Two upright rails run along a delivery robot's floor and tie its wheel suspension to its deck posts. Sizes in mm from the middle of the rail's foot, at the web's outer face.
- Suspension axle, a 31.75 tube: crosses 170 ahead, 29 up; up to 10 kN upward, when one wheel stands on a high sill. A bulkhead welded on 228 ahead then takes 5.4 kN down.
- Post bar, 25.4 wide and 15.9 high: crosses 226 ahead, its middle 89 up; 1.5 kN downward.
- The foot is welded to the floor, and the web's outer face to a rear castor's tower: from 205 behind to the rail's end, up to 52 high.
- Bending at mid length: up to 200 N m.
- Shelf, scanner bracket and fuse stand on M5 studs, 115 up and 19.8 outboard: 20 behind; 190, 250 and 305 ahead; on the left rail also 190 and 250 behind.
- Cables cross within 130 of the middle, 30 to 90 up.
- A battery 178 wide lies between the rails, whose outer faces are 190.5 apart.
- 600 a year, left and right together.

The loads enter close together near the front, which leaves little bending in the middle: 200 N m over a height of about 96 mm is some 2.1 kN in the strip below the window, or 25 MPa. Shear bends the strips far more: 10 kN up less 5.4 and 1.5 kN down leaves 3.1 kN to cross the middle window, about half of it in each strip. Over half the window's length, 48 mm, that makes 74 N m at the corners, or some 190 MPa in the strip below and 215 MPa in the one above. With the 200 N m added, the worst corner sees about 230 MPa against a yield of 235, before the floor under the foot takes its share. So 3.04 mm S235 sheet, laser cut with one bend, holds with little to spare. The web can be opened for cables, but no further than this: one window of 96 x 66 mm and two of 56 x 66.

The single flange, 31 mm wide, points outward. That leaves 184 mm between the webs for the battery and gives the studs a level seat at 115 mm.

Axle and bar pass right through the web, so they are welded in closed holes and don't hang on a butt joint. The holes have 0.4 mm of play for assembly.

I mirror every hole about the middle, including those that one side doesn't use. Turned end for end, the same rail then serves left and right: one drawing, one blank, and no wrong hand to pick up at the welding bench.

The model, in OpenSCAD:

```openscad
// Chassis rail.

$fn = 96;

PLATE = 3.04;  // 11 gauge: chassis
HEAVY = 4.76;  // 3/16 inch
TRAY_Z = 40;
FLOOR = TRAY_Z + PLATE;
POST_X = 163;
POST_Y = 226;  // y from the rail's middle
CASTOR_X = POST_X;
TOWER_HALF = 63;
BEAM_W = 25.4;
BEAM_H = 15.875;
BEAM_TOP = 140;
RAIL_X = CASTOR_X - TOWER_HALF - HEAVY;  // outside of the web
RAIL_L = 636;
RAIL_TOP = 158;
RAIL_FLANGE = 31;
RAIL_SCREW_X = 115;
SHELF_ROWS = [20, -190];
LIDAR_ROWS = [-250, -305];
RAIL_HOLES = [for (y = concat(SHELF_ROWS, LIDAR_ROWS), s = [1, -1]) s * y];
// cable ways in the rails
WINDOW = [96, 66];
END_WINDOW = [56, 66];
WINDOW_Z = 104;
WINDOW_PITCH = 102;
WINDOW_R = 15;
ARM_L = 170;
PIVOT_Z = 72;
PIVOT_TUBE = 31.75;
WELD_PLAY = 0.4;

height = RAIL_TOP - FLOOR;
eps = 0.01;

function arc(centre, r, from, to, steps = 24) =
    [for (i = [0:steps])
        let (a = from + (to - from) * i / steps)
        centre + r * [cos(a), sin(a)]];

// Section of the sheet, bent at an inner radius of one thickness.
module folded() {
    centre = [PLATE, height - 2 * PLATE];
    polygon(concat(
        [[-PLATE, 0], [0, 0]],
        arc(centre, PLATE, 180, 90),
        [[RAIL_FLANGE, height - PLATE], [RAIL_FLANGE, height]],
        arc(centre, 2 * PLATE, 90, 180)
    ));
}

module rounded_rectangle(size, r) {
    offset(r = r)
        square([size[0] - 2 * r, size[1] - 2 * r], center = true);
}

// Openings in the web, with y of the rail along x.
module web_openings() {
    translate([0, WINDOW_Z - FLOOR]) {
        rounded_rectangle(WINDOW, WINDOW_R);
        for (s = [-1, 1])
            translate([s * WINDOW_PITCH, 0])
                rounded_rectangle(END_WINDOW, WINDOW_R);
    }
    for (s = [-1, 1]) {
        // at both ends, so that one rail serves left and right
        translate([s * ARM_L, PIVOT_Z - FLOOR])
            circle(d = PIVOT_TUBE + WELD_PLAY);
        translate([s * POST_Y, BEAM_TOP - BEAM_H / 2 - FLOOR])
            square([BEAM_W + WELD_PLAY, BEAM_H + WELD_PLAY], center = true);
    }
}

difference() {
    rotate([90, 0, 0])
        linear_extrude(RAIL_L, center = true)
            folded();

    translate([-PLATE - eps, 0, 0])
        rotate([90, 0, 90])
            linear_extrude(PLATE + 2 * eps)
                web_openings();

    for (y = RAIL_HOLES)
        translate([RAIL_SCREW_X - RAIL_X, y, height - 2 * PLATE])
            cylinder(d = 5, h = 2 * PLATE + eps);
}
```
